Design the cover for the middle of a pool robot's wheel, where it hides the axle's head. All heights are from the outer face of the wheel's 2.5 mm web. Round the centre stands a collar of 28 mm inside diameter, 6.5 mm high. Inside it, three slots at 120 degrees pass through the web, each 7.2 mm wide and reaching from 11.3 to 14 mm radius; the space behind is free. The axle's head is 10 mm across and stands 2.3 mm high. The wheel's outer face is at 7.5 mm, and the cover mustn't stand proud of it, since the wheel rubs along pool walls. It sits in chlorinated water and must not work loose. Yearly need: 100,000.

Three slots in the web invite three hooks, so the cap goes on by hand without a screw or glue. I mould it in PP, which bends well and doesn't mind pool water. A round skirt stands on the web and fits inside the collar with about 0.1 to 0.2 mm to spare all round, so the collar takes side knocks. The crown ends flush with the wheel at 7.5 mm and clears the axle's head by about 3 mm.

Each hook is 6 mm wide and catches 0.55 mm behind the edge of its slot. Slits beside it run up to 4.5 mm above the web, which gives the hook 7 mm to bend over; at about 1.5 mm thick that is roughly 2.5 % strain. The catching face is square, so a pull doesn't cam it out, and the tip tapers to find the slot.

The part in CadQuery (millimetres):

```python
"""Hub cap. Its skirt stands on the wheel's web at z = 0; three hooks catch behind the web."""

import math
import cadquery as cq

WALL = 2.5
DRAFT = 1.0
CAP_HOOKS = (0, 120, 240)
CAP_HOOK_W = 6
BOTH = (1, -1)


def lean(height, angle=DRAFT):
    return height * math.tan(math.radians(angle))


def spun(profile):
    """A round solid about Z from its (radius, height) corners."""
    return cq.Workplane("XZ").polyline(profile).close().revolve(360, (0, 0, 0), (0, 1, 0))


def pad(x, y, z0, z1, draft=DRAFT):
    """A block with its full size at z0 that narrows toward z1."""
    t = lean(abs(z1 - z0), draft)
    length, width = x[1] - x[0], y[1] - y[0]
    return (
        cq.Workplane("XY", origin=((x[0] + x[1]) / 2, (y[0] + y[1]) / 2, z0))
        .rect(length, width)
        .workplane(offset=z1 - z0)
        .rect(length - 2 * t, width - 2 * t)
        .loft(ruled=True)
    )


def pm(half, middle=0.0):
    return middle - half, middle + half


def hub_cap_slits():
    return [
        pad((10, 20), pm(0.8, j * (CAP_HOOK_W / 2 + 0.8)), -6, 4.5).rotate((0, 0, 0), (0, 0, 1), a)
        for a in CAP_HOOKS
        for j in BOTH
    ]


catch = -WALL - 0.1
cap = spun([(0, 7.5), (8, 7.3), (13, 6.7), (13.85, 5.8), (13.95, catch), (14.55, catch), (14.55, catch - 0.4), (13.5, -5), (12.7, -5),
            (12.2, 4.8), (8, 5.4), (0, 5.6)])
for slit in hub_cap_slits():
    cap = cap.cut(slit)

between_hooks = (
    cq.Workplane("XY")
    .circle(20)
    .polarArray(12, 0, 360, len(CAP_HOOKS))
    .rect(10, CAP_HOOK_W + 1.6)
    .extrude(-6)
)

result = cap.cut(between_hooks)
```
